- Presses a sleeved cable harness against the inner wall of a hollow robot arm, so that the moving loop outside does not drag on the length inside.
- Datum: the flat seat on the wall, with the harness centred on it. The sleeve is Ø31, packed with rubber tape here, and should be squeezed to 29 mm.
- Two M5 × 20 screws come through the 11 mm wall from outside, 24 mm either side of the centre. Nobody can hold a nut inside.
- The seat is 20 mm high along the harness.
- Pull along the harness: allow 50 N.
- Dry and enclosed. Two per arm, 1,200 a year.

With no hand inside the arm, the clamp must carry its own threads. I cut a saddle from 16 mm S235 plate by laser and tap M5 into its two feet, 12 mm deep. The screws stand 9 mm into them. The plate is just under the 20 mm seat and leaves 5.5 mm of steel on each side of the thread.

The notch is 31 mm wide, to fit the sleeve, but only 29 mm deep. When the feet reach the wall the sleeve is squeezed by 2 mm, however hard the fitter pulls. The notch's mouth is rounded by 2 mm so that it does not cut the sleeve.

The saddle is 60 mm wide and 42 mm high, with 13 mm of steel over the harness, so it does not bend noticeably. Its outer shoulders are rounded at 16 mm. Tumbling takes the laser's burr off before it is zinc-plated.

The model, in FreeCAD:

```python
"""Conduit clamp."""

import math

import FreeCAD as App
import Part
from FreeCAD import Vector

PITCH = {5: 0.8}

CLAMP, CLAMP_SCREWS, CONDUIT = (60, 42, 16), (-24, 24), 31
NOTCH = (CONDUIT, 29)  # width and depth: the saddle squeezes the sleeve, packed here with rubber tape, against the arm's wall


def pilot_drill(d):
    """Diameter of the drill before a tap, and how far its full diameter goes past the end."""
    return d - PITCH[d], 2.5 * PITCH[d]


def tapped_hole(d, depth, x, z):
    along = Vector(0, 1, 0)
    drill, more = pilot_drill(d)
    tip = drill / 2 * math.tan(math.radians(20))
    return [
        Part.makeCylinder(d / 2, depth, Vector(x, 0, z), along),
        Part.makeCylinder(drill / 2, depth + more, Vector(x, 0, z), along),
        Part.makeCone(drill / 2, 0, tip, Vector(x, depth + more, z), along),
    ]


side, top = CLAMP[0] / 2, CLAMP[1]
r = NOTCH[0] / 2
spring = NOTCH[1] - r

outline = Part.makePolygon([
    Vector(r, spring, 0),
    Vector(r, 0, 0),
    Vector(side, 0, 0),
    Vector(side, top, 0),
    Vector(-side, top, 0),
    Vector(-side, 0, 0),
    Vector(-r, 0, 0),
    Vector(-r, spring, 0),
])
arch = Part.Arc(Vector(-r, spring, 0), Vector(0, NOTCH[1], 0), Vector(r, spring, 0)).toShape()
saddle = Part.Face(Part.Wire(outline.Edges + [arch])).extrude(Vector(0, 0, CLAMP[2]))

for y, radius in ((0, 2), (top, 16)):
    corners = [e for e in saddle.Edges
               if e.BoundBox.ZLength > CLAMP[2] - 0.01 and abs(e.CenterOfMass.y - y) < 0.01]
    saddle = saddle.makeFillet(radius, corners)

for x in CLAMP_SCREWS:
    for tool in tapped_hole(5, 12, x, CLAMP[2] / 2):
        saddle = saddle.cut(tool)

result = saddle.removeSplitter()
Part.show(result)
```
